Moving jaw of a pipe wrench for 10.3 to 42.4 mm steel pipe; 50,000 a year.

- Datum, at a middle setting: shank axis at the nut's upper face; x toward the jaw, y toward the mouth.
- Nut: 14 mm long, below the datum. Right-hand thread, 4 mm pitch, 15.75 mm bore, 19.5 mm over its grooves, which are 1.6 mm wide at the root with 15° flanks.
- Passage for the shank: 12.5 mm wide. A guide inside it leaves 19.2 mm front to rear.
- Fixed jaw: teeth 20 mm wide, tips from (37, 40) to (41, 16).
- Proof load on a 25 mm bar: 30 kN along x and 34 kN forward. The shank then leans on a stop at x = 28 to 33.
- Hard use: 100 N·m, 50,000 times.
- Teeth: 52 HRC wanted.
- Must screw out for cleaning; only one hardening is affordable.

At 45 kN, the J-shaped hook is bent as well as pulled, so it is drop-forged in 42CrMo4 and hardened through to 48 HRC. That strength is for the neck and shank. The teeth miss the 52 HRC wanted; a second, local hardening would be the cure.

The shank is 11.5 mm thick, so it cannot turn in its passage, and is threaded only on its edges, turned to 19 mm. The thread's root leaves about 140 mm²: 30 kN gives 215 MPa in plain tension, and bending adds much more. Hence the 0.5 mm fillets in the root corners, since sharp notches in hard steel crack early.

The thread runs 68 mm up from the tail, enough for 50 mm of travel. The tail is round.

The neck swells into a pad 20 mm wide, matching the fixed jaw, backed by a thinner curved rib. The broached teeth, at 2.7 mm pitch, lean rearward, so they dig in as the pipe drags the jaw forward.

The model, in CadQuery:

```python
"""Hook jaw."""

from math import ceil, cos, radians, sin, tan
import cadquery as cq

EDGE_R = 3
FORGE_DRAFT, STOCK = 6, 1
JAW_T = 20
TOOTH_PITCH, TOOTH_LEAN, TOOTH_ROOT, BROACH_DEPTH = 2.7, 30, 0.5, 30
THREAD_D, PITCH, THREAD_DEPTH, THREAD_ROOT, FLANK = 19, 4, 2, 1.6, 15
THREAD_FILLET = 0.5  # in both corners of the hardened shank's root
TAIL, BORDER_FROM, BORDER_TO, BORDER_W, BORDER_H = -48.4, -44.6, 42.4, 14, 0.4
SHANK_T, THREAD_END, SHANK_END = 11.5, 20, 34.5
PANEL_FROM, PANEL_TO, PANEL_W, PANEL_DEPTH = -41, 38.5, 7, 1.2
HOOK_ROW, HOOK_TEETH = cq.Plane(origin=(56.7, 41.7, 0), xDir=(-1, 0, 0), normal=(0, 0, 1)), 10
PAD, PAD_BLEND = [(54.7, 7.6, 4.2), (63.3, 7.6, 4.2), (63.3, 40.6, 4.5), (54.7, 40.6, 2.8)], 2.5
HEAD = [((26, 9.1), (26, -9.3), 5, 5), ((35, 9.1), (35, -9.3), 5, 5), ((44, 9.1), (45, -9.2), 5.2, 5.2), ((50.5, 9.8), (55, -8.5), 6, 5.8),
        ((54, 11.5), (63.5, -6.2), 7.7, 5.5), ((55.8, 13.5), (71.8, 0.8), 8.8, 4.8), ((56.6, 17), (75.1, 13.5), 7.7, 4.4), ((57, 24), (73.4, 24.4), 6.7, 4),
        ((57, 31), (69.8, 31.6), 6.2, 3.7), ((57, 36), (65.7, 37), 5.8, 3.8), ((57, 38.8), (61.6, 39.5), 5.3, 4.2)]


def outline(corners, plane="XY", inset=0):
    """A closed wire from corners (x, y, radius); a rounded convex one can be inset."""
    points = [cq.Vector(x, y, 0) for x, y, _ in corners]
    sketch = cq.Workplane(plane)
    for i, corner in enumerate(points):
        radius = corners[i][2]
        arc = [corner]
        if radius:
            u = (points[i - 1] - corner).normalized()
            v = (points[(i + 1) % len(points)] - corner).normalized()
            half_angle = u.getAngle(v) / 2
            inward = (u + v).normalized()
            centre = corner + inward * (radius / sin(half_angle))
            reach = radius / tan(half_angle)
            arc = [corner + u * reach, centre - inward * radius, corner + v * reach]
            arc = [centre + (p - centre) * (1 - inset / radius) for p in arc]
        start = arc[0]
        sketch = sketch.lineTo(start.x, start.y) if i else sketch.moveTo(start.x, start.y)
        if radius:
            sketch = sketch.threePointArc((arc[1].x, arc[1].y), (arc[2].x, arc[2].y))
    return sketch.close()


def drafted(corners, height, angle, radius):
    """A block on the parting, with drafted walls and its top edges rounded."""
    bottom = outline(corners).val()
    top = outline(corners, cq.Plane.named("XY", (0, 0, height)), height * tan(radians(angle))).val()
    block = cq.Workplane(obj=cq.Solid.makeLoft([bottom, top], True))
    return block.faces(">Z").edges().fillet(radius)


def tapered_slot(start, end, width, depth, angle):
    """A slot-shaped block down from the shank's face, wider at its foot for a positive angle."""
    spread = 2 * depth * tan(radians(angle))
    return (
        cq.Workplane("XY", origin=((start + end) / 2, 0, SHANK_T / 2))
        .slot2D(end - start, width)
        .workplane(offset=-depth)
        .slot2D(end - start + spread, width + spread)
        .loft(ruled=True)
    )


def head_section(inner, outer, thick, thin):
    """Half a section of the hook's neck or head, standing on the parting."""
    a, b = cq.Vector(*inner, 0), cq.Vector(*outer, 0)
    span, lean = (b - a).Length, tan(radians(FORGE_DRAFT))
    points = [(0, 0), (lean * thick, thick), (0, 1.25 * thick), (0.45 * span, thick), (0.5 * span, 0.75 * thin), (span, 1.25 * thin), (span - lean * thin, thin), (span, 0)]
    top = cq.Edge.makeBezier([a + (b - a) * (u / span) + cq.Vector(0, 0, z) for u, z in points])
    return cq.Wire.assembleEdges([top, cq.Edge.makeLine(b, a)])


def tooth_gaps(count, plane):
    """The broach's section, for a row of teeth whose tips lie on the y axis, point to +x and lean to +y; it runs out in a wide radius."""
    lean, end = radians(TOOTH_LEAN), count * TOOTH_PITCH
    riser = TOOTH_PITCH * sin(lean)
    row = [corner for k in range(count) for corner in ((0, k * TOOTH_PITCH, 0), (-riser * cos(lean), k * TOOTH_PITCH + riser * sin(lean), TOOTH_ROOT))]
    return outline([(BROACH_DEPTH, 0, 0), *row, (1.8, end + 1.8 / tan(lean), 4), (6, end + 4.3, 0), (BROACH_DEPTH, end + 4.3, 0)], plane)


def thread_groove(root_r, mouth_r, end, length, radius=0):
    """The turns of a right-handed trapezoidal groove about x, which ends on the +z side at x = end."""
    root, mouth = THREAD_ROOT / 2, THREAD_ROOT / 2 + abs(mouth_r - root_r) * tan(radians(FLANK))
    section = outline([(root_r, -root, radius), (mouth_r, -mouth, 0), (mouth_r, mouth, 0), (root_r, root, radius)], "XZ").val()
    turn = cq.Solid.sweep(section, [], cq.Wire.makeHelix(PITCH, PITCH, root_r), isFrenet=True)
    places = [cq.Plane(origin=(end - (k + 1) * PITCH, 0, 0), xDir=(0, 0, 1), normal=(1, 0, 0)) for k in range(ceil(length / PITCH))]
    return cq.Workplane().newObject([turn.moved(cq.Location(place)) for place in places])


def hook_forging():
    """The hook jaw as forged, above the parting."""
    r = THREAD_D / 2 + STOCK + 0.2
    edge = [(TAIL, -r, r - 0.1), (SHANK_END - 6, -r, 10), (SHANK_END, -BORDER_W / 2 - 1.5, 4)]
    edge += [(x, -y, radius) for x, y, radius in reversed(edge)]
    half = cq.Workplane(obj=cq.Solid.makeLoft([head_section(*row) for row in HEAD]))
    half = half.union(drafted(PAD, JAW_T / 2, FORGE_DRAFT, 1))
    # the seam between pad and head, below the pad's rounded top
    half = (
        half.edges()
        .filter(lambda e: e.Center().x > 50 and 1 < e.BoundingBox().zmax < JAW_T / 2 - 1)
        .fillet(PAD_BLEND)
    )
    return (
        half.union(drafted(edge, SHANK_T / 2 - BORDER_H, FORGE_DRAFT, EDGE_R))
        .union(tapered_slot(BORDER_FROM, BORDER_TO, BORDER_W - 1, 2, 25))  # raised border
        .cut(tapered_slot(PANEL_FROM, PANEL_TO, PANEL_W, PANEL_DEPTH, -25))
    )


hook = hook_forging().mirror("XY", union=True)
# the edges are turned to the thread's diameter
hook = hook.cut(
    cq.Workplane("YZ", origin=(TAIL, 0, 0))
    .circle(THREAD_D)
    .circle(THREAD_D / 2)
    .extrude(SHANK_END - TAIL)
)
hook = hook.cut(thread_groove(THREAD_D / 2 - THREAD_DEPTH, THREAD_D / 2 + 0.3, THREAD_END, THREAD_END - TAIL, THREAD_FILLET))
hook = hook.cut(tooth_gaps(HOOK_TEETH, HOOK_ROW).extrude(JAW_T, both=True))

result = hook
```
